Front half of a drone's tilting camera housing.

- Datum: centre of the tilt axis.
- Rear half: a ball of 35 mm radius with flats 31 mm to each side. It meets this part at the axis and has two holes for 2.9 mm tapping screws, 25 mm above and below.
- Both halves grip an 8 mm motor shaft on one side, where a key in the rear half bears on the shaft's flat and takes the torque. On the other they close in a trunnion's groove, 7 mm across, from 28.6 to 31.1 mm out.
- Lens module: 26 mm across, from 20 to 44.5 mm ahead, with a 19.6 mm nose to 46.7 mm and a 28 mm square back from 14 to 20 mm. Sealed to IP67. Bonded in.
- Lamp: 7.6 mm across, 24 to 34 mm ahead, 21 mm toward the motor and 4 mm down. Bonded in; no IP rating.
- Room: side supports 32.8 mm from centre, with two screw heads on the motor's side that stand in to 31.25 mm, 9.5 mm above and below the axis; a ceiling 58 mm above the axis. It tilts from level to straight down.
- Tilt torque up to 0.08 N m.
- Sun, spray, vibration.
- 1,000 a year.

ASA stands up to sun, and injection moulding gives the ball, barrel and seats in one shot. Everything opens along the lens axis, so the mould needs no slides.

The shell is 2.2 mm thick. That also fits the trunnion's 2.5 mm groove and locates the camera sideways. The flat passes the motor's screw heads by only 0.25 mm, and the groove leaves 0.2 mm of play toward them, so the camera must be held away from the motor while its screws are tightened. The joint face is cut back 0.3 mm, so the two screws pull the halves onto shaft and trunnion before the faces meet. Their heads sit in deep wells, 4 mm ahead of the axis, and short screws reach the rear half.

The lens barrel ends 47 mm ahead. Its bore tapers from 27.7 to 26.7 mm round the 26 mm module, and a 2.5 mm lip with a 20 mm opening stops it and covers its edge. The barrel's rim swings at 50 mm radius, under the 58 mm ceiling. A small boss beside it holds the lamp, bonded into a seat that tapers from 8.1 to 7.8 mm. A crest tops the ball, hollowed from the joint face.

The housing does not keep spray out: the joint stays open by 0.3 mm, and by up to 1.2 mm under the crest, whose hollow stands above the rear half's edge. The lens module is sealed, but the lamp in the brief is not, and its face meets the spray at the open front of its seat. So the lamp's designer is asked for one that is sealed to IP67, with its leads sealed in, and is still 7.6 mm across and 10 mm long. The seat is drawn for that size and takes it unchanged.

The model, in CadQuery:

```python
"""Camera front."""

import math

import cadquery as cq

BALL_R, BALL_FLAT, BALL_WALL, BALL_GAP = 35, 31, 2.2, 0.3
LENS_R, LENS_Y = 16, -47
CAMERA_LAMP = (21, -4)
CAMERA_SCREW_Z = 25
TRUNNION_D = 8
TRUNNION_NECK = 7


def shape(points, corner=0):
    """An outline through the points, with rounded corners."""
    outline = cq.Wire.makePolygon([cq.Vector(*p) for p in points], close=True)
    return outline.fillet2D(corner, outline.Vertices()) if corner else outline


def panel(x0, x1, y0, y1, corner=0):
    return shape([(x0, y0), (x1, y0), (x1, y1), (x0, y1)], corner)


def disc(radius, at=(0, 0)):
    return cq.Wire.makeCircle(radius, cq.Vector(*at), cq.Vector(0, 0, 1))


def ahead(y):
    """The camera's cross section at y, facing forward."""
    return cq.Workplane("XZ", origin=(0, y, 0))


def drafted(outline, y, depth, taper):
    """The outline at y, drawn forward by depth; a positive taper narrows it."""
    end = outline.offset2D(-abs(depth) * math.tan(math.radians(taper)), "intersection")[0]
    wires = [
        outline.moved(cq.Location(ahead(y).plane)),
        end.moved(cq.Location(ahead(y - depth).plane)),
    ]
    return cq.Workplane(obj=cq.Solid.makeLoft(wires))


def ball(wall):
    """Front half of the camera's ball, smaller by wall, with flat sides."""
    sides = panel(wall - BALL_FLAT, BALL_FLAT - wall, -40, 40)
    return cq.Workplane("XZ").sphere(BALL_R - wall).intersect(drafted(sides, 0, 40, 1.5))


# half of the camera's ball, with the seats of motor shaft and trunnion
half = (
    ball(0)
    .cut(ball(BALL_WALL))
    .cut(cq.Workplane("YZ").circle(TRUNNION_D / 2).extrude(BALL_R))
    .cut(cq.Workplane("YZ").circle(TRUNNION_NECK / 2).extrude(-BALL_R))
)

inside = cq.Workplane("XZ").sphere(BALL_R - 1)
nose = (
    drafted(disc(LENS_R + 1), -26, -26 - LENS_Y, 3)  # lens barrel
    .union(drafted(disc(7, CAMERA_LAMP), -18, 17, 3))  # lamp boss
    .union(drafted(shape([(-13, 20), (13, 20), (10, 38), (-10, 38)], 2), 0, 27, 6))  # crest
    .cut(inside)
)
# the lower screw's recess
chin = drafted(panel(-5, 5, -45, 5 - CAMERA_SCREW_Z, 4.8), 0, 30, -0.6).intersect(inside)

front = (
    half.union(nose)
    .cut(drafted(shape([(-9, 28), (9, 28), (7.8, 35.5), (-7.8, 35.5)], 1), 0, 23, 5))
    .union(chin)
    .union(drafted(disc(5, (0, CAMERA_SCREW_Z)), 0, 27, -0.6))
    .cut(drafted(disc(3, (0, CAMERA_SCREW_Z)), -4, 30, -0.6))
    .cut(drafted(panel(-3, 3, -45, 3 - CAMERA_SCREW_Z, 2.8), -4, 30, -0.6))
)
for z in (-CAMERA_SCREW_Z, CAMERA_SCREW_Z):
    front = front.cut(drafted(disc(1.6, (0, z)), -4, -4, -0.6))
front = (
    front.cut(drafted(disc(LENS_R - 1.8), -20, -20 - LENS_Y - 2.5, 2))
    .cut(ahead(-30).circle(10).extrude(20))
    .cut(drafted(disc(4.1, CAMERA_LAMP), -15, 25, 0.6))  # seat for a lamp sealed to IP67
    # the screws draw both shells onto trunnion and shaft
    .intersect(ahead(-BALL_GAP).rect(100, 100).extrude(60))
)

result = front
```
